Four legs carry a crop-spraying drone on its skids, each leaning outward by 21° from the vertical, and 1,200 are needed a year. Measured along the leg from the skid's axis, it enters a skid fitting that bottoms at 12 mm and a hub socket that bottoms at 529.6 mm, both bored for a 20 mm round, with two crossbars clamped on between them; M3 bolts cross it at 30 mm, in the plane of the lean, and at 144.6, 377 and 500.6 mm, square to that plane. A hard landing puts 550 N straight up at the skid, and pesticide and mud reach the leg.

Between skid and lower crossbar the leg is a cantilever. The skid lies 144.6 x sin 21° = 52 mm outside that crossbar, so 550 N bends the leg with 28.5 N m.

A round tube fits the neighbours' bores and needs only sawing and drilling. At 20 mm outside with a 1 mm wall its section modulus is 270 mm³, which gives 106 MPa. 7075-T6 carries that with a wide margin for worse landings, and anodising guards it against the spray.

The length is 517.6 mm, so the tube reaches the bottom of both fittings and passes its push there rather than through the bolts. All four holes are 3.4 mm. The upper three run square to the lean and so lie where this bending stress is near zero. The lowest lies across them, but only 11 mm outside it is the skid, so the moment there is small.

The part in OpenSCAD (millimetres):

```openscad
// Leg, up Z from its lower end, which lies 12 mm along it from the skid's axis; it leans in the XZ plane.

$fn = 96;
eps = 0.01;

ARM_Z = 540;  // height of the arms' axes
CLEARANCE = 3.4;  // M3 screw holes, ISO 273 medium
LEG_D = 20;
TUBE_WALL = 1;
PLATE_T = 2;
CLAMP_HALF = 20;
PLATE_OUT = CLAMP_HALF + PLATE_T;  // outer faces of the hub plates
SLEEVE_D = 34;
SKID_Z = SLEEVE_D / 2;
LEG_LEAN = 21;
LEG_COS = cos(LEG_LEAN);
BAR_Z = [152, 369];  // lower and upper crossbars
TEE_WALL = 2;
TEE_BOLT = 30;
LEG_START = LEG_D / 2 + TEE_WALL;  // along a leg, from the skid's axis
LEG_TOP = (ARM_Z - PLATE_OUT - SKID_Z) / LEG_COS;
TEE_AT = [for (z = BAR_Z) (z - SKID_Z) / LEG_COS];
SOCKET_FLOOR = 7;
SOCKET_BOLT = 36;

LEG_LENGTH = LEG_TOP - SOCKET_FLOOR - LEG_START;
SKID_HOLE = TEE_BOLT - LEG_START;
CROSS_HOLES = [for (at = [TEE_AT[0], TEE_AT[1], LEG_TOP - SOCKET_BOLT]) at - LEG_START];


// A tube up Z from the origin, with cross holes along Y.
module tube(d, wall, length, holes = [], hole = 0) {
    difference() {
        cylinder(d = d, h = length);
        translate([0, 0, -eps])
            cylinder(d = d - 2 * wall, h = length + 2 * eps);
        for (z = holes)
            translate([0, 0, z])
                rotate([90, 0, 0])
                    cylinder(d = hole, h = d + 2, center = true);
    }
}


difference() {
    tube(LEG_D, TUBE_WALL, LEG_LENGTH, CROSS_HOLES, CLEARANCE);
    // the skid tee's bolt lies across the others
    translate([0, 0, SKID_HOLE])
        rotate([0, 90, 0])
            cylinder(d = CLEARANCE, h = LEG_D + 2, center = true);
}
```
